- Carries the wrist servo of a teaching robot's left arm and hangs on the elbow.
- Datum: the elbow axis at this link's inner face; x outward, y back, z up, in mm.
- Elbow: a four-armed horn fills x = 0.1 to 3.8, long arms vertical, 17.2 over the tips. Two screws, 6 from the axis, reach 3.5 beyond it; the centre screw is driven from outside.
- Wrist servo: shaft down at x = −0.4, y = 4.7, ears seated at z = −48.4. Case 22.8 × 12.2, 15.9 deep, long end forward, shaft 6.1 from its rear end. Its ears are 32.3 long over both and 2.5 thick, with holes 28 apart for two 2 × 7 tapping screws. Its lead leaves at the rear.
- Bends 0 to 110° forward. The upper arm is then a fixed cylinder, radius 12.7 about x = −11.7, y = 0, from 24.2 above the axis.
- 0.02 N m to hold it level; 0.21 at stall.
- Yearly need: 100, for indoor use.

The elbow horn is vertical and the wrist servo stands across it, so the forearm is a plate that runs into a box. I print it in PLA from filament, on its flat outer face, with the layers along the arm and support in the servo window.

The plate is 8.3 mm thick. The horn pocket takes 3.8, and the 4.5 mm left holds screws that need 3.5.

The box is 16.9 mm wide, which leaves about 2 mm beside the servo's window. Its inner part begins 22.4 mm below the elbow, and its front face is at y = −20.4. At 110° that corner passes about 1.7 mm in front of the upper arm; a box 2 mm higher would strike it.

A block behind the box holds the servo's rear ear, and the window is open above it for the lead. A tie on the plate's rear edge grips the lead. Closed cells in plate and box save weight.

CAD program (build123d, mm):

```python
"""Left forearm."""

from functools import cache
from build123d import *

CASE_L, CASE_W = 22.8, 12.2
CASE_UP, CASE_DOWN = 6.8, 15.9  # case above and below the ears' underside
CASE_SHORT = 6.1  # shaft from the nearer end of the case
CASE_MID = CASE_SHORT - CASE_L / 2
EARS_L = 32.3
EAR_T = 2.5
BOSS_H = 4
SPLINE_H = 3
SPLINE_TOP = CASE_UP + BOSS_H + SPLINE_H
WIRE_D = 1.1
HORN_HUB_D = 7.2
HORN_CAP = 1.2
HORN_ROOT_W = 6.9
HORN_TIP_W = 4
HORN_LONG = 16
HORN_CLIP = 8.6
HORN_TOP = SPLINE_TOP + HORN_CAP
HORN_SCREW_R = 6  # the holes in a horn's arms that are opened to a pilot's size
HORN_HOLES = (-HORN_SCREW_R, HORN_SCREW_R)
HORN_PILOT_D = 1.3
HORN_PILOT_L = 4
PILOT_D = 1.6
PILOT_L = 5.1
PILOT_POINT = 0.5
HEAD_BORE_D = 4.6
TIE_BEND = 0.5
TIE_SLOT_W = 3.5
TIE_SLOT_T = 2
LEAD_LOOP = (6, 3.6)
PLAY = 0.25  # each side of a servo case
END_PLAY, PILOT_PITCH = 0.9, 28.2  # the screws stand at the outer ends of the ears' holes
PILOTS = (CASE_MID - PILOT_PITCH / 2, CASE_MID + PILOT_PITCH / 2)
LEAD_NOTCH_W, LEAD_NOTCH_IN, LEAD_LAND, LEAD_ROOM = 4.4, 0.3, 5.8, 3.6
LEAD_IN = 0.4
LINK_GAP = 0.4  # between the gear cover and the driven link
LINK_FACE = CASE_UP + BOSS_H + LINK_GAP  # the driven link's face, from the ears
POCKET_DEPTH = HORN_TOP - LINK_FACE
HORN_CLEAR = 0.25
SLOT_W = HORN_TIP_W + 2 * HORN_CLEAR
SLOT_L = HORN_CLIP + 0.4  # a horn slot that ends blind
WINDOW_L, WINDOW_W, WINDOW_DEPTH = CASE_L + 2 * END_PLAY, CASE_W + 2 * PLAY, CASE_DOWN + 0.3
THROUGH = 60  # a cut that runs right out of its piece
TIE_SINK = LEAD_LOOP[0] - 2 * WIRE_D + TIE_SLOT_T  # how deep the tunnel of a tie over two flat leads goes
SKIN = 1.6
RIB = 1.4
SEAM_W = 0.7
SEAM_DEPTH = 0.4
FOREARM_T, FOREARM_D, FOREARM_TOP, FOREARM_ROUND, FOREARM_SLOT = 8.3, 20.6, 15.6, 7.8, 15.8
BOX_X, BOX_Y, BOX_HIGH, BOX_SLOPE, BOX_LOW = -8.6, (-20.4, 11.5), -22.4, 9.4, -50.4
HOOK_Y, HOOK_H, WRIST_AT = 19.5, 10.1, (-0.4, 4.7, -48.4)
BOX_LAND = 0.8  # the box's top edge is blunted
FOREARM_CELL_LOW, BOX_CELL_LOW, FOREARM_TIE_X, FOREARM_TIE_Z = -30.6, -42, 3.2, -19
LOW, HIGH = (Align.CENTER, Align.CENTER, Align.MIN), (Align.CENTER, Align.CENTER, Align.MAX)
X, Y, Z = Vector(1, 0, 0), Vector(0, 1, 0), Vector(0, 0, 1)


def facing(at, shaft, lead):
    """The place of a servo or of a horn pocket: its z along the shaft, its x toward the case's short end."""
    return Plane(origin=at, x_dir=lead, z_dir=shaft).location


def block(x, y, z, mode=Mode.ADD):
    """A box between two values on each axis."""
    with Locations((sum(x) / 2, sum(y) / 2, sum(z) / 2)):
        Box(abs(x[1] - x[0]), abs(y[1] - y[0]), abs(z[1] - z[0]), mode=mode)


def both(half):
    return (-half, half)


@cache
def servo_seat(depth=WINDOW_DEPTH):
    """The window for a micro servo's case, with its lead-in, the notch that its lead passes through, and the two pilot holes."""
    with BuildPart() as seat:
        with BuildSketch():
            with Locations((CASE_MID, 0)):
                Rectangle(WINDOW_L, WINDOW_W)
        extrude(amount=-depth)
        with BuildSketch():
            with Locations((CASE_MID, 0)):
                Rectangle(WINDOW_L, WINDOW_W + 2 * LEAD_IN)
        with BuildSketch(Plane.XY.offset(-LEAD_IN)):
            with Locations((CASE_MID, 0)):
                Rectangle(WINDOW_L, WINDOW_W)
        loft(ruled=True)
        land = CASE_SHORT + END_PLAY
        with BuildSketch(Plane.XZ):
            Polygon((0, 0), (land + LEAD_NOTCH_IN, 0), (land, -LEAD_NOTCH_IN), (land, -LEAD_LAND), (CASE_SHORT + LEAD_ROOM, -LEAD_LAND),
                    (CASE_SHORT + LEAD_ROOM, -depth), (0, -depth), align=None)
        extrude(amount=LEAD_NOTCH_W / 2, both=True)
        with Locations(*[(x, 0, 0) for x in PILOTS]):
            Cylinder(PILOT_D / 2, PILOT_L - PILOT_POINT, align=HIGH)
            with Locations((0, 0, PILOT_POINT - PILOT_L)):
                Cone(PILOT_D / 2 - PILOT_POINT, PILOT_D / 2, PILOT_POINT, align=HIGH)
    return seat.part


def long_arms(back, ahead, clear=0):
    """The corners of a horn's tapered arms, from so far behind its axis to so far ahead."""
    half = lambda r: (HORN_ROOT_W - (HORN_ROOT_W - HORN_TIP_W) * abs(r) / (HORN_LONG - HORN_TIP_W / 2)) / 2 + clear
    flank = [(r, -half(r)) for r in sorted({-back, 0, ahead})]
    return flank + [(r, -y) for r, y in reversed(flank)]


@cache
def horn_pocket(back, ahead, across, bore=THROUGH):
    """The pocket of a clipped horn, with a slot along its long arms and one across if it has short arms, the pilots of its two screws,
    and the way to the centre screw, whose head bears on the horn."""
    hub = HORN_HUB_D / 2 + HORN_CLEAR
    with BuildPart() as pocket:
        with BuildSketch():
            Polygon(*long_arms(SLOT_L, SLOT_L, HORN_CLEAR), align=None)
            Circle(hub)
            with Locations(((ahead - back) / 2, 0)):
                Rectangle(back + ahead, SLOT_W)
            if across:
                Rectangle(SLOT_W, 2 * across)
        extrude(amount=POCKET_DEPTH)
        Cone(hub + LEAD_IN, hub, LEAD_IN, align=LOW)
        Cylinder(HEAD_BORE_D / 2, POCKET_DEPTH + bore, align=LOW)
        with Locations(*[(r, 0, POCKET_DEPTH) for r in HORN_HOLES]):
            Cylinder(HORN_PILOT_D / 2, HORN_PILOT_L - PILOT_POINT, align=LOW)
            with Locations((0, 0, HORN_PILOT_L - PILOT_POINT)):
                Cone(HORN_PILOT_D / 2, HORN_PILOT_D / 2 - PILOT_POINT, PILOT_POINT, align=LOW)
    return pocket.part


@cache
def band(loop, thick, wide):
    """A band round a tie's loop: what it holds runs along z, and its head would be on +x."""
    deep, across = loop
    with BuildPart() as ring:
        with BuildSketch():
            with Locations((-deep / 2, 0)):
                RectangleRounded(deep + 2 * thick, across + 2 * thick, TIE_BEND + thick)
                RectangleRounded(deep, across, TIE_BEND, mode=Mode.SUBTRACT)
        extrude(amount=wide / 2, both=True)
    return ring.part


def tie_way(loop):
    """The curved tunnel that leads a cable tie under a bar of its piece."""
    return band(loop, TIE_SLOT_T, TIE_SLOT_W)


WRIST_SEAT = facing(WRIST_AT, -Z, Y)
FOREARM_TIE = facing((FOREARM_TIE_X, FOREARM_D / 2 + WIRE_D, FOREARM_TIE_Z), Z, Y)


@cache
def make_left_forearm():
    with BuildPart() as forearm:
        with BuildSketch(Plane.YZ):
            with Locations((0, FOREARM_TOP - FOREARM_ROUND)):
                Ellipse(FOREARM_D / 2, FOREARM_ROUND)
                Rectangle(FOREARM_D, FOREARM_TOP - FOREARM_ROUND - BOX_LOW, align=(Align.CENTER, Align.MAX))
        extrude(amount=FOREARM_T)
        with BuildSketch(Plane.XZ.offset(-BOX_Y[0])) as box:
            Polygon((BOX_X, BOX_LOW), (FOREARM_T, BOX_LOW), (FOREARM_T, BOX_HIGH - BOX_SLOPE), (BOX_X + BOX_LAND, BOX_HIGH), (BOX_X, BOX_HIGH), align=None)
        extrude(amount=BOX_Y[0] - BOX_Y[1])
        block((BOX_X, FOREARM_T), (BOX_Y[1], HOOK_Y), (BOX_LOW, BOX_LOW + HOOK_H))
        with Locations(facing((0, 0, 0), X, -Z)):
            add(horn_pocket(THROUGH, FOREARM_SLOT, THROUGH), mode=Mode.SUBTRACT)
        with Locations(WRIST_SEAT):
            add(servo_seat(), mode=Mode.SUBTRACT)
            block((CASE_MID - EARS_L / 2 - PLAY, CASE_MID + EARS_L / 2 + PLAY), both(WINDOW_W / 2), (0, EAR_T), Mode.SUBTRACT)
            # open behind, for the lead
            block((0, THROUGH), both(WINDOW_W / 2), (-WINDOW_DEPTH, WRIST_AT[2] - BOX_LOW - HOOK_H), Mode.SUBTRACT)
        with Locations(*[(FOREARM_T / 2, y, FOREARM_TOP - FOREARM_ROUND) for y in both(FOREARM_D / 2)]):  # seams where the round top begins
            Box(FOREARM_T, 2 * SEAM_DEPTH, SEAM_W, mode=Mode.SUBTRACT)
        with Locations(FOREARM_TIE):
            add(tie_way(LEAD_LOOP), mode=Mode.SUBTRACT)
        # cells in the plate, beside the horn's slots and the tie's tunnel, and in the front of the box
        with BuildSketch(Plane.YZ.offset(RIB)):
            with Locations((0, -HORN_HUB_D / 2 - RIB)):
                Rectangle(FOREARM_D - 2 * RIB, -FOREARM_CELL_LOW - HORN_HUB_D / 2 - RIB, align=(Align.CENTER, Align.MAX))
            Rectangle(HORN_ROOT_W + 2 * RIB, 2 * (FOREARM_SLOT + RIB), mode=Mode.SUBTRACT)
            with Locations((FOREARM_D / 2, FOREARM_TIE_Z)):
                Rectangle(2 * (TIE_SINK + WIRE_D + RIB), TIE_SLOT_W + 2 * SKIN, mode=Mode.SUBTRACT)
        extrude(amount=FOREARM_T - 2 * RIB, mode=Mode.SUBTRACT)
        with BuildSketch(Plane.XZ.offset(-BOX_Y[0] - RIB)):
            add(box.sketch_local)
            offset(amount=-RIB, kind=Kind.INTERSECTION)
            with Locations((0, BOX_CELL_LOW)):
                Rectangle(THROUGH, THROUGH, align=(Align.CENTER, Align.MAX), mode=Mode.SUBTRACT)
        extrude(amount=BOX_Y[0] + 2 * RIB - (WRIST_AT[1] + CASE_MID - WINDOW_L / 2), mode=Mode.SUBTRACT)
    return forearm.part


result = make_left_forearm()
```
